The lower end of a slide's cylinder needs closing round its 5 mm piston rod. Please design the piece that does it; we use 1,200 a year.

Depths count from the cylinder's end. The bore is 16 mm, opened to 18 mm for the first 4.7 mm. From there a cone, 20° a side, leads the O-ring into the bore and ends at 6.2 mm. An 18 x 1 mm circlip holds the piece, with its inner side at 2.5 mm. The piston's rubber cushion lands on the inner face, at 11.5 mm. A 1.5 mm air passage enters the bore at that same depth and must not be blocked.

The piece houses a U-cup rod seal, 5 x 8 x 2.5 mm, a sintered bronze bush, 5 x 9 x 5 mm, and a 13 x 1.5 mm O-ring against the bore. Air reaches 8 bar. The cushion presses with up to 161 N toward the circlip, on top of the impact at 300 mm/s.

Seal, bush and O-ring must share one axis with the rod, so every seat is turned in the first chucking, from 6061-T6.

A flange 17.8 mm across and 2 mm thick sits in the 18 mm counterbore and passes the cushion's push to the circlip. Behind it the body is 15.94 mm, a close fit in the bore, and 9 mm long in all. The O-ring groove has a 13.6 mm root, which leaves 1.2 mm for a 1.5 mm cord: 20% squeeze.

The bush goes in from the inner end, into a 9 mm seat as long as itself. The U-cup lies beyond it in an 8 mm room, 2.8 mm long, so the 2.5 mm cup is not squeezed. A lip 1.2 mm thick with a 5.3 mm hole keeps the cup in without touching the rod.

The last 1.5 mm of the outside tapers to 14.5 mm, so air from the passage gets past the nose while the cushion rests on it.

The part in build123d (millimetres):

```python
"""Gland. z = 0 is its outer face, 2.5 mm inside the cylinder's end; z runs toward the piston."""

from build123d import *

LEAD = 0.3  # lead-in chamfer
FLANGE_D = 17.8
FLANGE_T = 2
INSERT_D = 15.94
GLAND_L = 9
NOSE_D = 14.5
NOSE_L = 1.5
STATIC_ROOT = 13.6
STATIC_Z = 4.2
STATIC_W = 2
LIP_D = 5.3
LIP_T = 1.2
CUP_OD = 8
ROD_BUSH_OD = 9
ROD_BUSH_L = 5


def insert_outside(length):
    """Flange, O-ring groove and nose of the gland, from its outer face."""
    return [(FLANGE_D, 0), (FLANGE_D, FLANGE_T), (INSERT_D, FLANGE_T), (INSERT_D, STATIC_Z),
            (STATIC_ROOT, STATIC_Z), (STATIC_ROOT, STATIC_Z + STATIC_W), (INSERT_D, STATIC_Z + STATIC_W),
            (INSERT_D, length - NOSE_L), (NOSE_D, length)]


def gland_inside(length):
    """Bush seat, seal room and lip of the gland, from its nose."""
    bush_z, lip_z = length - ROD_BUSH_L, length - GLAND_L
    return [(ROD_BUSH_OD + 2 * LEAD, length), (ROD_BUSH_OD, length - LEAD), (ROD_BUSH_OD, bush_z), (CUP_OD, bush_z),
            (CUP_OD, lip_z + LIP_T), (LIP_D, lip_z + LIP_T), (LIP_D, lip_z)]


section = insert_outside(GLAND_L) + gland_inside(GLAND_L)

with BuildPart() as piece:
    with BuildSketch(Plane.XZ):
        with BuildLine():
            Polyline(*[(d / 2, z) for d, z in section], close=True)
        make_face()
    revolve(axis=Axis.Z)

result = piece.part
```
